A robot's upper arm has a cable well at its shoulder end that needs a removable cap, 300 a year. The seat is a flat face round the joint's axis, 84.5 mm in radius and cut straight 63.5 mm from the axis on the side toward the elbow, with both corners there rounded to 25.35 mm. Three M4 threads lie, counted across the arm and toward the elbow, at 0 / −69, −52 / 43 and 52 / 43 mm. The well is 112 mm across, and the cables in it rise up to 9 mm above the seat near the middle. The cap is wiped daily, lies under a drape that must not snag, and is knocked by hands. Service engineers take it off to reach the joint's screws and the earth terminal.

The cap has to arch over cables that stand 9 mm proud, so it is a shallow dome: 14 mm high with a 3 mm wall, which leaves 11 mm inside at the middle.

I mould it in flame-retardant PC-ABS, coloured through, so knocks and disinfectant cannot wear off a paint. It opens straight off the core, since the dome narrows all the way from its rim.

The outline follows the seat 1 mm inside its edge, so no lip overhangs for the drape to catch. Its straight side and rounded corners match the arm.

Each screw sits in a notch 12 mm wide that runs out through the rim. The notch keeps the head below the dome, can be wiped out sideways, and widens outward as draft. Its floor is 3 mm thick with a 5.5 mm hole, for a shoulder screw that tightens on the casting and not on the plastic.

CAD program (build123d, mm):

```python
"""Shoulder cap. y is the joint's axis and points out of the arm; the seat lies at y = 181. x runs across the arm, and z toward the elbow."""

import math
from collections import namedtuple
from functools import cache
from build123d import *

UPPER_ARM = 400
POINT = 0.3  # height of a 118 degree drill point, in diameters
Drilling = namedtuple("Drilling", "place d depth tap thread flat sink ream pitch", defaults=(0, 0, False, 0, False, 0))


def sin(degrees):
    return math.sin(math.radians(degrees))


def cos(degrees):
    return math.cos(math.radians(degrees))


def raised(places, height):
    return [place * Pos(0, 0, height) for place in places]


def plain(places, d, depth, **more):
    return [Drilling(place, d, depth, **more) for place in places]


@cache
def drill_body(d, depth, tap, thread, flat, sink):
    mouth = [(tap / 2, 0), (tap / 2, -thread), (d / 2, -thread)] if tap else [(sink / 2, 0), (d / 2, (d - sink) / 2)] if sink else [(d / 2, 0)]
    foot = [(d / 2, -depth)] * (depth > thread) + [(0, -depth - (0 if flat else POINT * d))]
    return Solid.revolve(Face(Wire.make_polygon([(r, 0, z) for r, z in [(0, 1), (mouth[0][0], 1), *mouth[not sink:], *foot]])), 360, Axis.Z)


def drill(holes):
    """Cuts the holes in the part that is being built."""
    add([h.place * drill_body(*h[1:7]) for h in holes], mode=Mode.SUBTRACT)


def hollowed(outside, room):
    """A moulding: what the cavity forms, less what the core takes."""
    with BuildPart() as moulding:
        add(outside)
        add(room, mode=Mode.SUBTRACT)
    return moulding.part


def steps(first, last, count):
    return [first + (last - first) * k / count for k in range(count + 1)]


MOULDED_WALL = 3


class Drive(namedtuple("Drive", "name outside split bore width case_circle out_circle screw case_screw out_screw web reducer flange pilot stator stator_length rotor rotor_bore bearing hollow tube brake tie tie_screw lead seal ratio torque peak holding limit watts rpm grams")):
    out = property(lambda d: d.flange + d.reducer + d.width)  # the output face
    rear = property(lambda d: -(d.stator_length + 7))  # the motor housing's rear face
    shield = property(lambda d: d.rear - d.bearing[3])
    tail = property(lambda d: d.shield - d.brake - ENCODER)
    front_seat = property(lambda d: d.flange - 2 - d.bearing[3])
    rear_seat = property(lambda d: d.rear + 2)
    magnets = property(lambda d: (-d.stator_length + 1, -7))
    nose = property(lambda d: d.bearing[1] - 1)
    tie_thread = property(lambda d: d.tail - GUIDE_T + d.tie_screw - d.rear + 1)  # the housing is tapped to 1 past the tips of the tie screws
    boss = property(lambda d: d.split - 5)
    hub = property(lambda d: d.nose + 3.5)  # gear and brake are pressed on until their hubs meet the bearings' inner rings


ENCODER = 7
GUIDE_T = 3
LARGE = Drive("Large", 120, 85, 55, 15, 105, 65, 5, 60, 35, 10, 32, 8, 92, 76, 38, 46, 32, ("6805", 25, 37, 7), 21, 20, 18, 3, 40, 180, 140, 89, 2.1, 6.6, 2.8, 330, 750, 6500, (1000, 2700, 780, 620))
MEDIUM = Drive("Medium", 95, 64, 35, 15, 83, 45, 4, 55, 30, 8, 26, 8, 72, 60, 32, 37, 26, ("6804", 20, 32, 7), 16, 15, 16, 3, 40, 180, 110, 79, 1, 3.1, 1.3, 140, 400, 6600, (620, 1400, 390, 340))
ALONG_Y = Rot(-90, 0, 0)  # z of a turned outline along +y
SCALLOP_D = 12
CAP_SHOULDER = 5


def crown(high, reach, first, last, rim=0):
    """Rows (height, inset) along a stretch of an ellipse, between two angles."""
    return [(high * (sin(t) - sin(first)) / (sin(last) - sin(first)), rim + reach * (cos(first) - cos(t)) / (cos(first) - cos(last))) for t in steps(first, last, 6)]


def inner_rows(rows):
    """The rows that lie one wall inside; they reach past the rim."""
    inner = []
    for k, (height, inset) in enumerate(rows):
        way = (Vector(*rows[min(k + 1, len(rows) - 1)]) - Vector(*rows[max(k - 1, 0)])).normalized()
        inner.append((height - MOULDED_WALL * way.Y, inset + MOULDED_WALL * way.X))
    return [(min(inner[0][0], -0.5), inner[0][1]), *inner[1:-1], (rows[-1][0] - MOULDED_WALL, inner[-1][1])]


def scallops(places, wide, floor):
    """A drafted notch from each screw out through a cap's rim."""
    middle, notches = sum((place.position for place in places), Vector()) / len(places), []
    for place in places:
        plane = Plane(place.position, place.position - middle, Plane(place).z_dir)
        with BuildSketch() as low:
            with Locations((20, 0)):
                SlotCenterToCenter(40, wide)
        with BuildSketch() as high:
            with Locations((20, 0)):
                SlotCenterToCenter(40, wide + 8)
        notches.append(loft([plane.offset(floor) * low.sketch, plane.offset(floor + 50) * high.sketch], mode=Mode.PRIVATE))
    return notches


def cap_bodies(section, rows, places):
    """The outside and the room of a cap; section gives its outline at a height and an inset."""
    with BuildPart() as outside:
        loft([section(*row) for row in rows])
        add(scallops(places, SCALLOP_D, MOULDED_WALL), mode=Mode.SUBTRACT)
        drill(plain(raised(places, MOULDED_WALL), CAP_SHOULDER + 0.5, MOULDED_WALL + 1))
    with BuildPart() as room:
        loft([section(*row) for row in inner_rows(rows)])
        add(scallops(places, SCALLOP_D + 4.4, -5), mode=Mode.SUBTRACT)
    return outside.part, room.part


CAP_SEAT_Y = 181
Hub = namedtuple("Hub", "drive z radius flat well crown screws")
HUBS = (Hub(LARGE, 0, 87, 66, 56, 14, ((0, -69), (-52, 43), (52, 43))), Hub(MEDIUM, UPPER_ARM, 67, -56, 43, 15, ((0, 55), (-39, -39), (39, -39))))


def cap_places(hub):
    return [Pos(x, CAP_SEAT_Y, hub.z + z) * ALONG_Y for x, z in hub.screws]


def cap_outline(hub, y, inset):
    """A circle, cut flat on the side toward the arm's other end."""
    way = math.copysign(1, hub.flat)
    with BuildSketch(Plane((0, y, hub.z), x_dir=(way, 0, 0), z_dir=(0, 1, 0))) as outline:
        radius, flat = hub.radius - inset, inset - abs(hub.flat)
        half = math.sqrt(radius**2 - flat**2)
        with BuildLine():
            ThreePointArc((half, flat), (0, radius), (-half, flat))
            Line((-half, flat), (half, flat))
        make_face()
        fillet(outline.vertices(), 0.3 * radius)
    return outline.sketch


def hub_cap_bodies(hub):
    rows = crown(hub.crown, 32, 6, 76, 3.5) if hub.drive is LARGE else crown(hub.crown, 18, 8, 62, 3.5)
    return cap_bodies(lambda height, inset: cap_outline(hub, CAP_SEAT_Y + height, inset), rows, cap_places(hub))


@cache
def make_hub_cap(hub):
    return hollowed(*hub_cap_bodies(hub))


result = make_hub_cap(HUBS[0])
```
